A leakage breaker is tripped by a solenoid whose armature is drawn towards a fixed core. The fixed core is wanted here.

All depths run inwards from the outer face of the solenoid's frame.

- Frame leg: 1.21 mm thick, 4.8 mm hole.
- Bobbin: starts at 1.3 mm, same 4.8 mm bore. The core also has to hold bobbin and frame together.
- Winding: from 2.3 to 14.3 mm.
- Armature: 4.5 mm across. At rest its shoulder is at 10.1 mm; from there its nose tapers at 45° towards the core, down to 1.5 mm across over a length of 1.5 mm.
- Travel until the armature meets the core: 2.6 mm.
- Force: estimated 19 N towards the armature, still to be tested, then a blow the other way as the armature lands.
- Dry indoor air, -5 to 40 °C.
- Yearly need: 500,000.

The armature's cone calls for a matching hollow in the core. With 45° flanks, a travel of 2.6 mm leaves only 2.6 x sin 45° = 1.8 mm across the gap, so the pull at the start is stronger than between flat faces. The hollow is 4.5 mm wide at its mouth and 1.5 mm deep.

The core reaches in 7.5 mm, which leaves the 2.6 mm travel and puts the gap near the middle of the winding.

A 6.6 mm head rests on the outside of the frame, so the armature's pull seats the core instead of drawing it in. Behind the head, 4 mm of shank is 4.83 mm across and knurled; the crests stand above that size and are not drawn. It bites into frame and bobbin, joins them and takes the landing blow. The front is 4.7 mm across and enters the 4.8 mm bores freely, so the core is already straight when the knurl starts to grip.

It is cold headed from soft C10C wire, which carries flux well, and zinc plated.

The part in build123d (millimetres):

```python
"""Trip core."""

from build123d import *

PRESS = 0.015
PIN_D = 2
STUD_L, STUD_HEAD, STUD_HEAD_H = 6, 3.2, 1.9
TUBE_BORE = 4.2
TUBE_SEAT = 4.5
TUBE_Z = (35.6, 53.65)
TUBE_FLOOR = 1.2
PLUNGER_L = 7.6
STROKE = 3.7
CORE_FLANGE = (7, 0.9)
CORE_BORE = 2.5
STRIKER_D = 1.5
PLUNGER_BORE = (2.4, 3)
TRIP_PAD = (-43.5, -42.1)
BOBBIN_Y = -33.7
BOBBIN_L = 14
ARMATURE_D = 4.5
ARMATURE_L = 15
ARMATURE_HEAD = (7.6, 1.3)
ARMATURE_STROKE = 2.6
CONE = 1.5
BOBBIN_BORE = ARMATURE_D + 0.3
FRAME_T = 1.21
FRAME_Y = (BOBBIN_Y - FRAME_T, BOBBIN_Y + BOBBIN_L + FRAME_T + 0.1)
POLE_L = FRAME_Y[1] - TRIP_PAD[0] - ARMATURE_L - ARMATURE_STROKE
PLUNGER_Z = TUBE_Z[0] + TUBE_FLOOR
CORE_Z = PLUNGER_Z + PLUNGER_L + STROKE


def shape(points):
    with BuildSketch(mode=Mode.PRIVATE) as sketch:
        with BuildLine():
            Polyline(points, close=True)
        make_face()
    return sketch.sketch


CORE_L = TUBE_Z[1] - CORE_Z
ROUNDS = {
    "stud": [(0, -STUD_HEAD_H), (STUD_HEAD / 2, -STUD_HEAD_H), (STUD_HEAD / 2, 0), (PIN_D / 2, 0), (PIN_D / 2, STUD_L - 0.3), (PIN_D / 2 - 0.2, STUD_L), (0, STUD_L)],
    "plunger": [(0, 0), (TUBE_BORE / 2 - 0.1, 0), (TUBE_BORE / 2 - 0.1, PLUNGER_L), (PLUNGER_BORE[0] / 2, PLUNGER_L),
                (PLUNGER_BORE[0] / 2, PLUNGER_L - PLUNGER_BORE[1]), (0, PLUNGER_L - PLUNGER_BORE[1])],
    "core": [(CORE_BORE / 2, 0), (TUBE_BORE / 2, 0), (TUBE_BORE / 2, CORE_L - 3), (TUBE_SEAT / 2 + PRESS, CORE_L - 2.7),
             (TUBE_SEAT / 2 + PRESS, CORE_L), (CORE_FLANGE[0] / 2, CORE_L), (CORE_FLANGE[0] / 2, CORE_L + CORE_FLANGE[1]),
             (STRIKER_D / 2 + 0.1, CORE_L + CORE_FLANGE[1]), (STRIKER_D / 2 + 0.1, CORE_L - 1.4), (CORE_BORE / 2, CORE_L - 1.4)],
    "armature": [(0, -ARMATURE_HEAD[1]), (ARMATURE_HEAD[0] / 2, -ARMATURE_HEAD[1]), (ARMATURE_HEAD[0] / 2, 0), (ARMATURE_D / 2, 0), (ARMATURE_D / 2, ARMATURE_L),
                 (ARMATURE_D / 2 - CONE, ARMATURE_L + CONE), (0, ARMATURE_L + CONE)],
    "trip core": [(0, -1.3), (3.3, -1.3), (3.3, 0), (BOBBIN_BORE / 2 + PRESS, 0), (BOBBIN_BORE / 2 + PRESS, 4), (BOBBIN_BORE / 2 - 0.05, 4.3),
                  (BOBBIN_BORE / 2 - 0.05, POLE_L), (ARMATURE_D / 2, POLE_L), (ARMATURE_D / 2 - CONE, POLE_L - CONE), (0, POLE_L - CONE)],
}
profile = ROUNDS["trip core"]
axis = Axis.Z

with BuildPart() as piece:
    with BuildSketch(Plane.XZ):
        add(shape(profile))
    revolve(axis=axis)

result = piece.part
```
